The first gear of a small servo sits on its motor's 1 mm shaft, which is knurled to 1.1 mm, and drives a plastic wheel of 38 teeth, module 0.3, 20° pressure angle and -0.47 profile shift, 6.9 mm away. Measured from the motor's mounting face, the wheel's teeth lie between 1.0 and 1.8 mm, the motor's pilot ends at 0.6 mm and a fixed roof begins at 2.05 mm; everything happens inside a round opening of 4 mm. It turns at up to about 16,000 rpm and passes 3 mN m when the motor stalls. The yearly need is 30,000.

A centre distance of 6.9 mm at module 0.3 means 46 teeth in all, so the pinion has 8. That few would be undercut, so I shift the profile out by 0.5. This answers the wheel's shift and brings the root to 1.95 mm, which leaves 0.475 mm of metal round the shaft.

The tips are 3.25 mm across, 0.38 mm clear of the opening all round. A length of 1.1 mm overlaps the wheel's 0.8 mm face at both ends and still fits between pilot and roof.

The tooth load is only 3 / 1.2 = 2.5 N, so free-cutting brass is strong enough, and it runs well against plastic. The blank is turned and drilled from bar and hobbed on its bore, which keeps the teeth true to the shaft at this speed. The 1 mm bore presses over the knurl, and a 0.1 mm chamfer at one end leads it on.

CAD program (CadQuery, mm):

```python
"""Motor pinion, drawn upside down: the chamfered end at z = 1.1 faces the motor, and z = 0 lies 1.85 mm from the motor's mounting face."""

import cadquery as cq
from math import acos, cos, degrees, dist, pi, radians, sin, tan

CHAMFER = 0.1
MOTOR_PINION = dict(module=0.3, teeth=8, shift=0.5, thinning=0, tip_d=3.25)
MOTOR_PINION_FACE = 1.1
MOTOR_SHAFT_D = 1


def root_d(module, teeth, shift):
    return module * (teeth - 2.5 + 2 * shift)


def gear_outline(module, teeth, shift, thinning, tip_d, pressure_angle=20, root_fillet=0.35):
    """Involute spur gear with one tooth on +x."""
    pitch_r = module * teeth / 2
    angle = radians(pressure_angle)
    base_r, root_r, tip_r = pitch_r * cos(angle), root_d(module, teeth, shift) / 2, tip_d / 2
    thickness = module * (pi / 2 + 2 * shift * tan(angle)) - thinning

    def flank(r, side, tooth, aside=0):
        roll = acos(min(base_r / r, 1))
        half = thickness / (2 * pitch_r) + tan(angle) - angle - tan(roll) + roll + aside / r
        return polar(r, 360 * tooth / teeth + side * degrees(half))

    root_gap = dist(flank(root_r, 1, 0), flank(root_r, -1, 1))
    fillet_r = min(root_fillet * module, 0.44 * root_gap)
    bulge = fillet_r * (1 - cos(pi / 4))
    foot_r = max(base_r, root_r + fillet_r)
    middle_r = (foot_r + tip_r) / 2

    outline = cq.Workplane("XY").moveTo(*flank(root_r, -1, 0, fillet_r))
    for tooth in range(teeth):
        outline = outline.threePointArc(flank(root_r + bulge, -1, tooth, bulge), flank(root_r + fillet_r, -1, tooth))
        if foot_r == base_r:
            outline = outline.lineTo(*flank(base_r, -1, tooth))
        outline = (
            outline.threePointArc(flank(middle_r, -1, tooth), flank(tip_r, -1, tooth))
            .threePointArc(flank(tip_r, 0, tooth), flank(tip_r, 1, tooth))
            .threePointArc(flank(middle_r, 1, tooth), flank(foot_r, 1, tooth))
        )
        if foot_r == base_r:
            outline = outline.lineTo(*flank(root_r + fillet_r, 1, tooth))
        outline = outline.threePointArc(
            flank(root_r + bulge, 1, tooth, bulge), flank(root_r, 1, tooth, fillet_r)
        ).threePointArc(flank(root_r, 0, tooth + 0.5), flank(root_r, -1, tooth + 1, fillet_r))
    return outline.close()


def polar(r, angle):
    return r * cos(radians(angle)), r * sin(radians(angle))


bore = MOTOR_SHAFT_D
lead_in = CHAMFER

# A through hole that is entered from its upper end.
result = (
    gear_outline(**MOTOR_PINION)
    .extrude(MOTOR_PINION_FACE)
    .faces(">Z")
    .workplane(origin=(0, 0, 0))
    .cskHole(bore, bore + 2 * lead_in, 90)
)
```
